Small robot cars run on hard floors and carpet, with an axle 33 mm above the floor, and need 80,000 tyres a year that go onto a rigid plastic rim by hand without glue. From the wheel's middle plane, the rim has two seats, 49.4 mm in diameter and 2.6 mm wide, with outer edges at ±11.2 mm; flanges of 52 mm diameter continue to ±12.6, and 51.2 mm ribs bound the seats inside. The tyre carries 2.4 N when driving and 25 N when someone leans on the car, passes on 0.08 N m, skids sideways in turns, and has a bracket 15.2 mm from the middle plane on one side and a bumper 35 mm from the axle.

Grip and easy fitting both point to natural rubber. A solid ring would be heavy and hard to stretch over the rim, so the tyre is a hollow shell: 2.3 mm through the tread and 2 mm in the sidewalls. How far it gives under 25 N is to be tested.

The beads are moulded at 47.4 mm. They stretch about 10 % to pass the 52 mm flange and stay 4 % stretched on the seat. Friction there has to pass on 0.08 / 0.0247 = 3.2 N.

It is pressed round a loose core and stripped off it afterwards, which the soft beads allow. Four tread segments form the pattern, so its grooves don't lock in the mould.

Outside it measures 66 x 26 mm, which leaves 2 mm to the bumper and 2.2 mm to the bracket. The tread has 28 pitches, with two notched centre ribs, a row of slanted U blocks on each side and grooved shoulders. The main grooves are 0.7 mm deep and leave 1.6 mm of rubber.

The model, in build123d:

```python
"""Tyre."""

import math
from build123d import *

TYRE_D, TYRE_W = 66, 26
RIM_D, RIM_W, FLANGE_T = 52, 25.2, 1.4
BEAD_W = 2.6
CROWN_DROP, SHOULDER_Z, SIDEWALL_R = 0.6, 10.6, 28.5
TREAD_T, SIDEWALL_T = 2.3, 2  # the sidewall keeps this round the rim's flange
BEAD_BORE = 47.4  # drawn unstretched; it widens 4 % onto the seat
PITCHES, TREAD_DEPTH = 28, 0.7
CENTRE_GROOVE, RIB_EDGE = 1, 3.4
NOTCH_W, NOTCH_L, NOTCH_PHASE = 1, 2, 0.6  # the phase in pitches after a block
BLOCK_Z, BLOCK_L, BLOCK_GAP, BLOCK_BAR, BLOCK_SLANT = (4.7, 9.8), 5.5, 1.9, 1.6, 14
ROW_STAGGER = 4.5  # degrees between the two halves of the tread
SIPES, SIPE_W, SIPE_DEPTHS = 3, 1, (1.15, 2.8)  # on the shoulder, in each pitch; their floor below the crown, inside and outside


def slope(angle):
    return math.tan(math.radians(angle))


def tyre_shell(grooved):
    """The hollow tyre with a smooth crown, or with the grooves that run round it."""
    top, bead, side = TYRE_D / 2, RIM_W / 2 - FLANGE_T, TYRE_W / 2
    seat, flange, inside = BEAD_BORE / 2, RIM_D / 2, TYRE_D / 2 - TREAD_T
    crown_r = (SHOULDER_Z**2 + CROWN_DROP**2) / (2 * CROWN_DROP)
    with BuildPart(mode=Mode.PRIVATE) as shell:
        with BuildSketch(Plane.XZ):
            with BuildLine():
                crown = RadiusArc((top, 0), (top - CROWN_DROP, SHOULDER_Z), -crown_r)
                shoulder = TangentArc(crown @ 1, (top - CROWN_DROP - 1.8, side - 0.2), tangent=crown % 1)
                ThreePointArc(shoulder @ 1, (SIDEWALL_R, side), (flange, RIM_W / 2 - 0.3))
                Polyline((flange, RIM_W / 2 - 0.3), (flange, bead + 0.1), (seat, bead), (seat, bead - BEAD_W), (flange, bead - BEAD_W + 0.3))
                RadiusArc((flange, bead - BEAD_W + 0.3), (SIDEWALL_R - 0.2, side - SIDEWALL_T), -BEAD_W)
                ThreePointArc((SIDEWALL_R - 0.2, side - SIDEWALL_T), (inside - 1.1, side - SIDEWALL_T - 0.4), (inside - 0.5, SHOULDER_Z - 1.2))
                TangentArc((inside, 0), (inside - 0.5, SHOULDER_Z - 1.2), tangent=(0, 1))
                Line((inside, 0), (top, 0))
            make_face()
            if grooved:
                for z0, z1 in ((0, CENTRE_GROOVE / 2), (RIB_EDGE, SHOULDER_Z)):
                    floor = [top - TREAD_DEPTH - CROWN_DROP * (z / SHOULDER_Z) ** 2 for z in (z0, z1)]
                    Polygon((floor[0], z0), (top + 1, z0), (top + 1, z1), (floor[1], z1), align=None, mode=Mode.SUBTRACT)
            mirror(about=Plane.XZ)
        revolve(axis=Axis.Z)
    return shell.part


top, (z0, z1), lean = TYRE_D / 2, BLOCK_Z, slope(BLOCK_SLANT)
outer, gap, bar = BLOCK_L / 2, BLOCK_GAP / 2, z0 + BLOCK_BAR
letter = [(-outer, z0), (outer, z0), (outer, z1), (gap, z1), (gap, bar), (-gap, bar), (-gap, z1), (-outer, z1)]
smooth, blocks, cuts = tyre_shell(False), [], []
for way, start in ((1, 180 / PITCHES), (-1, 180 / PITCHES + ROW_STAGGER)):
    with BuildPart() as block:  # one slanted U block
        with BuildSketch(Plane.YZ.offset(top - TREAD_T + 0.3)):
            Polygon(*[(u - lean * (z - z0), way * z) for u, z in letter[::way]], align=None)
        extrude(amount=TREAD_T, dir=(1, 0, 0))
        add(smooth.rotate(Axis.Z, 180), mode=Mode.INTERSECT)
    with BuildPart() as notch:  # one notch in a centre rib
        with Locations((top, 0, way * (RIB_EDGE - NOTCH_L / 2 + 0.1))):
            Box(2 * TREAD_DEPTH, NOTCH_W, NOTCH_L + 0.2)
    with BuildPart() as sipe:  # one groove over the shoulder
        with BuildSketch(Plane.XZ):
            Polygon(*[(r, way * z) for r, z in ((top - SIPE_DEPTHS[0], SHOULDER_Z - 0.2), (top, SHOULDER_Z - 0.2), (top, TYRE_W / 2), (top - SIPE_DEPTHS[1], TYRE_W / 2))[::way]], align=None)
        extrude(amount=SIPE_W / 2, both=True)
    blocks += [block.part.rotate(Axis.Z, start + k * 360 / PITCHES) for k in range(PITCHES)]
    cuts += [notch.part.rotate(Axis.Z, start + (k + NOTCH_PHASE) * 360 / PITCHES) for k in range(PITCHES)]
    cuts += [sipe.part.rotate(Axis.Z, start + k * 360 / PITCHES / SIPES) for k in range(PITCHES * SIPES)]
with BuildPart() as tyre:
    add(tyre_shell(True))
    add(blocks)
    add(cuts, mode=Mode.SUBTRACT)

result = tyre.part
```
